- Job: keeps a wall switch's hinged handle hooked on its pivot pins, yet lets a firm sideways pull take it off.
- Datum: pivot axis at x = 0, z = 0, z toward the user; y from the middle of the pivot post.
- The handle's flat underside lies at z = 4.9, with two 1.6 mm pegs at x = 12.9, y = ±2.5.
- The post is 11 wide in y and its top is at z = 1.5. Its left face is at x = -1.39 near z = -0.8. The spring pushes this face toward +x, and so the handle toward -x.
- The handle must shift 0.8 mm toward +x to unhook. It is fitted from the front, over the post.
- Room: between bearings at y = ±5.7, a handle wall at x = -3.1, a rib at x = 19 and the frame at z = -4.
- The handle turns 5.9° at each push, 40,000 times.
- Needed: 200,000 a year, for dry rooms.

A small push, a long life and less than 2 mm beside the post call for a leaf: stainless 301 strip, 0.2 mm thick and 10 mm wide, blanked and bent twice.

The flat lies under the handle, with two 1.7 mm holes for the pegs. It runs past the post and turns down through 100° with a 1 mm inner radius. The leg then leans in toward the post's left face. It is formed about 0.25 mm too far in, so it always presses. The flat between pegs and bend is nearly 14 mm long and flexes with the leg when the handle is pulled off.

The leg touches about 0.8 mm below the pivot axis. A 5.9° push therefore moves the contact by only 0.8 x sin 5.9° = 0.08 mm, away from the post. Of the 0.25 mm of flex 0.17 mm is left, so the pressure falls by about a third, but the leg still presses.

The last 1.5 mm turns outward by 50°, to ride over the post when the handle is pushed on.

The model, in CadQuery:

```python
"""Bearing spring. Presses on the post and so keeps the bearings hooked; the handle comes off to the right.

Here the pivot axis lies at x = -17.4, z = 5; y = 0 is the middle of the post.
"""

import math

import cadquery as cq

SKIN = 1.6
CORNER_R = 0.3  # of small stampings
HANDLE_Z = 11.5
POST_Y = (-3.5, 7.5)
LEAF_T, LEAF_R, LEAF_W, LEAF_END, LEAF_BASE = 0.2, 1, 10, -1.5, 16.8  # bearing spring, drawn 0.25 into the post
LEAF_BENDS = [(100, 4.2), (-50, 1.5)]  # each with the flat after it
PEG_X = -4.5
PEG_Y = (-0.5, 4.5)
PEG_D = 1.6
LEAF_TOP = HANDLE_Z - SKIN


def strip(start, heading, first, bends, t, r):
    """The section of bent sheet along its middle: a flat, then (angle to the left, flat) for each bend."""
    x, z = start
    a = math.radians(heading)
    middle = [(x, z, a)]  # points with their headings

    def flat_on(length):
        x, z, a = middle[-1]
        middle.append((x + length * math.cos(a), z + length * math.sin(a), a))

    flat_on(first)
    for angle, flat in bends:
        radius = math.copysign(r + t / 2, angle)
        x, z, a = middle[-1]
        for turn in (math.radians(angle) / 2, math.radians(angle)):
            b = a + turn
            middle.append((x + radius * (math.sin(b) - math.sin(a)), z - radius * (math.cos(b) - math.cos(a)), b))
        flat_on(flat)

    left = [(x - t / 2 * math.sin(a), z + t / 2 * math.cos(a)) for x, z, a in middle]
    right = [(x + t / 2 * math.sin(a), z - t / 2 * math.cos(a)) for x, z, a in middle]
    right.reverse()

    s = cq.Workplane("XZ").moveTo(*left[0]).lineTo(*left[1])
    for i in range(2, len(left), 3):
        s = s.threePointArc(left[i], left[i + 1]).lineTo(*left[i + 2])
    s = s.lineTo(*right[0]).lineTo(*right[1])
    for i in range(2, len(right), 3):
        s = s.threePointArc(right[i], right[i + 1]).lineTo(*right[i + 2])
    return s.close()


def round_corners(p, t):
    """Rounds the corners of a stamping's outline."""
    return p.edges("%LINE").filter(lambda e: abs(e.Length() - t) < 1e-4).fillet(CORNER_R)


p = strip((LEAF_END, LEAF_TOP - LEAF_T / 2), 180, LEAF_BASE, LEAF_BENDS, LEAF_T, LEAF_R).extrude(LEAF_W / 2, both=True)
p = round_corners(p, LEAF_T)
pegs = (
    cq.Workplane("XY", origin=(0, 0, LEAF_TOP))
    .pushPoints([(PEG_X, y - sum(POST_Y) / 2) for y in PEG_Y])
    .circle(PEG_D / 2 + 0.05)
    .extrude(2 * LEAF_T, both=True)
)

result = p.cut(pegs)
```
